Upper half of a towing grip for a 34 kg generator. Heights are from the split, which runs through the axes of the two handle tubes; depths are from the grip's rear face.
- Lower half: 206 × 36 mm, corners 11 mm. Its 3.5 mm screws come up 55 mm each side of the middle, 18 mm deep, and reach 10.5 mm high.
- Tubes: 19.05 × 1.5 mm, 172 mm apart, entering from behind to 26 mm deep. Each has a vertical 5 mm hole 14 mm deep.
- Release button: 30 mm wide, from 15 mm deep to the front, standing 15.5 mm high; pressed down 3.5 mm. Its 12 mm wide arm leaves through the rear, top at 6.5 mm, and is stopped there by this part.
- Stowed, the grip lies in a pocket 214 mm wide that ends 17.5 mm up.
- Towing pull 300 N, lift 150 N, shared with the lower half.
- 30,000 a year.

The hand closes round this half, so it is a smooth shell: 14 mm high, with its upper edges rounded by 7.5 mm. That leaves 3.5 mm under the pocket's roof. I mould it in PA6, which is tough, with walls of about 2.5 mm.

The tubes are held without screws of their own. A peg, just under 5 mm thick, hangs over each and goes through the tube's wall and 1.5 mm beyond. With the lower half's pegs there are four, so a 300 N pull puts 75 N on each, or about 4 MPa in shear. The tube's wall bears on the peg about 2.7 mm below the roof that it hangs from, which adds about 17 MPa of bending at its root; moist PA6 yields at about 40 MPa, so the pegs hold. A thin rib shaped to the tube holds its end, and the rear wall holds it where it enters; between them they take the lift.

Two 7 mm posts, bored for the 3.5 mm screws, close the halves and trap the tubes.

The front is cut open 30.6 mm wide for the button. A slot in the rear wall, 12.6 mm wide and 6.5 mm high, lets the arm out, and its upper edge is the button's stop.

CAD program (FreeCAD, mm):

```python
"""Grip top. The split is at z = 0; the rear face is at y = -236, and depths run from it toward -y."""

import FreeCAD as App
import Part
from FreeCAD import Vector

WALL = 3  # thickness of the button's arm
THIN = 2.5  # this part's walls
BOTH = (1, -1)
TUBE_X = 86
TUBE_D = 19.05
TUBE_Y, PEG_Y = (-262, 174), -250
GRIP_Y, GRIP_X, GRIP_H = (-272, -236), 103, 14
GRIP_SCREWS = [(-55, -254), (55, -254)]
BUTTON_Y, BUTTON_TRAVEL = -259.5, 3.5


def prism(x, y, wide, high, *levels):
    """A drafted block about (x, y), through two levels (height, inset)."""
    sections = []
    for h, inset in levels:
        dx, dy = wide / 2 - inset, high / 2 - inset
        corners = [
            Vector(x - dx, y - dy, h),
            Vector(x + dx, y - dy, h),
            Vector(x + dx, y + dy, h),
            Vector(x - dx, y + dy, h),
        ]
        sections.append(Part.makePolygon(corners + corners[:1]))
    return Part.makeLoft(sections, True, True)


def bosses(points, *levels):
    """Round, drafted features through two levels (height, radius)."""
    (h0, r0), (h1, r1) = levels
    return [Part.makeCone(r0, r1, h1 - h0, Vector(x, y, h0)) for x, y in points]


def grip_outline(inset, z):
    x = GRIP_X - 11
    y0, y1 = GRIP_Y[0] + 11, GRIP_Y[1] - 11
    arcs = [
        Part.makeCircle(11 - inset, Vector(cx, cy, z), Vector(0, 0, 1), angle, angle + 90)
        for cx, cy, angle in ((x, y1, 0), (-x, y1, 90), (-x, y0, 180), (x, y0, 270))
    ]
    edges = []
    for arc, following in zip(arcs, arcs[1:] + arcs[:1]):
        edges += [arc, Part.makeLine(arc.Vertexes[-1].Point, following.Vertexes[0].Point)]
    return Part.Wire(edges)


def grip_body(t):
    """Half of the pull grip, standing on its split."""
    body = Part.makeLoft([grip_outline(t, -t), grip_outline(0.2 + t, GRIP_H - t)], True, True)
    top_face = max(body.Faces, key=lambda face: face.CenterOfMass.z)
    return body.makeFillet(7.5 - t, top_face.Edges)


def grip_half():
    half = grip_body(0).cut(grip_body(THIN))
    for s in BOTH:  # a cradle and a peg hold each tube
        tube = Part.makeCylinder(
            TUBE_D / 2,
            GRIP_Y[1] + 1 - TUBE_Y[0],
            Vector(s * TUBE_X, GRIP_Y[1] + 1, 0),
            Vector(0, -1, 0),
        )
        half = (
            half.fuse(prism(s * TUBE_X, TUBE_Y[0] + 3, 23, 2, (3, 0.1), (GRIP_H - 2, 0)))
            .cut(tube)
            .fuse(bosses([(s * TUBE_X, PEG_Y)], (6.5, 2.4), (GRIP_H - 1, 2.5)))
        )
    return half


button_y0, button_y1 = GRIP_Y[0] - 5, BUTTON_Y + 8.8

top = (
    grip_half()
    .fuse(bosses(GRIP_SCREWS, (0, 3.5), (GRIP_H - 1, 3.7)))
    .cut(bosses(GRIP_SCREWS, (-1, 1.42), (GRIP_H - 2, 1.29)))
    .cut(
        prism(0, (button_y0 + button_y1) / 2, 30.6, button_y1 - button_y0, (-1, -0.15), (GRIP_H + 1, 0))
    )  # for the button
    .cut(prism(0, GRIP_Y[1], 12.6, 14, (-1, -0.1), (BUTTON_TRAVEL + WALL, 0)))  # for its catch
)

result = top.removeSplitter()
Part.show(result)
```
